- One turn of a rotary table's handwheel moves the table 5°. This ring divides that turn, to be read to 10 minutes of arc or finer.
- It turns with the handwheel, yet the fingers can slip it to zero.
- Datum: end face of a fixed 36 mm drum that carries the reading line, z = 0.
- Inside: a nut 18.5 mm over its corners, up to z 8.9; then a spring seat 24 mm across, its outer face at z 12.
- On that seat sits a wave washer, 13.2 x 18.8 mm, which gives 40 N at 1.2 mm high.
- Handwheel: a 12.96 mm pilot from z 12 to 15, then a flat face at z 15, 35 mm across.
- Oily fingers and cutting oil. 2,000 a year.

A cup suits the space: a rim that reaches back over nut and spring seat, and a thin web that the spring presses against the handwheel.

The web's inner face lies at z 13.2, which sets the spring at 1.2 mm, and the web is 1.8 mm thick. Friction acts on both its sides: 40 N x 0.15 x (12.8 + 8) mm = 0.13 N m. At the grip that is about 6 N, easy to slip on purpose.

The rim is 36 mm across, flush with the drum, and starts 0.3 mm from it, so mark and line almost touch. Sixty marks make 5 minutes each and stand 1.9 mm apart. Every sixth is longer and bolder, for half degrees. The 26 mm bore clears the spring seat by 1 mm all round.

A 39 mm knurled band gives the fingers a hold. The dial is turned from free-cutting steel, engraved, and satin chromed against oil.

CAD program (CadQuery, mm):

```python
"""Dial. Here the end face of the fixed drum lies at z = 64.5, not at 0."""

from math import cos, radians, sin, tan
import cadquery as cq

EDGE = 0.5
FINE = (0.794, 0.09)
BOLD = (1.191, 0.09)
THREAD_TO = 74.5
SPRING_SEAT_T = 2
WAVE_FITTED = 1.2
PILOT_D, PILOT_AT, DIAL_BORE = 13, THREAD_TO + SPRING_SEAT_T, 26
WEB_AT = PILOT_AT + WAVE_FITTED
DIAL_D, DIAL_FROM, BAND_D, BAND_FROM, DIAL_TO = 36, 64.8, 39, 74.5, 79.5
DIAL_TICKS = [(FINE, 2.5, [a for a in range(0, 360, 6) if a % 36]), (BOLD, 4.6, range(0, 360, 36))]  # 5 minutes each
KNURL_ANGLE = 120  # diamond knurls: diameter, from, to, starts, rows
DIAL_KNURL = (BAND_D, BAND_FROM, DIAL_TO, 80, 3)


def polar(r, angle):
    return r * cos(radians(angle)), r * sin(radians(angle))


def graduation(d, z, ticks):
    """What is cut from a drum for its ticks, starting at its edge z."""
    cuts = []
    for (cutter, depth), length, angles in ticks:
        origin = ((d + cutter) / 2 - depth, 0, z)
        tick = cq.Workplane("XY", origin=origin).circle(cutter / 2).extrude(length).val()
        cuts += [tick.rotate(cq.Vector(0, 0, 0), cq.Vector(0, 0, 1), a) for a in angles]
    return cq.Workplane(obj=cq.Compound.makeCompound(cuts))


def knurl(d, z0, z1, starts, rows):
    """What a diamond knurl takes from a drum: all but its pyramids."""
    step = (z1 - z0) / rows / 2
    radii, around = (d / 2 - step / tan(radians(KNURL_ANGLE / 2)), d / 2 - 0.02), range(2 * starts)
    grid = [
        [cq.Vector(*polar(radii[(i + j) % 2], 180 * i / starts), z0 + j * step) for i in around]
        for j in range(2 * rows + 1)
    ]
    facets = [grid[0], grid[-1]]
    for j, (low, high) in enumerate(zip(grid, grid[1:])):
        for i in around:
            a, b, c, e = low[i - 1], low[i], high[i], high[i - 1]
            facets += [(a, b, c), (a, c, e)] if (i + j) % 2 else [(a, b, e), (b, c, e)]
    faces = [cq.Face.makeFromWires(cq.Wire.makePolygon(f, close=True)) for f in facets]
    pyramids = cq.Solid.makeSolid(cq.Shell.makeShell(faces))
    return cq.Workplane("XY", origin=(0, 0, z0)).circle(d).extrude(z1 - z0).cut(cq.Workplane(obj=pyramids))


band = (
    cq.Workplane("XY", origin=(0, 0, BAND_FROM))
    .circle(BAND_D / 2)
    .extrude(DIAL_TO - BAND_FROM)
    .edges("%CIRCLE")
    .chamfer(EDGE)
)

dial = (
    cq.Workplane("XY", origin=(0, 0, DIAL_FROM))
    .circle(DIAL_D / 2)
    .extrude(BAND_FROM - DIAL_FROM)
    .union(band)
    .faces(">Z")
    .workplane(origin=(0, 0, DIAL_TO))
    .hole(PILOT_D)
    .faces("<Z")
    .workplane(origin=(0, 0, DIAL_FROM))
    .hole(DIAL_BORE, WEB_AT - DIAL_FROM)
    .cut(graduation(DIAL_D, DIAL_FROM, DIAL_TICKS))
    .cut(knurl(*DIAL_KNURL))
)

result = dial
```
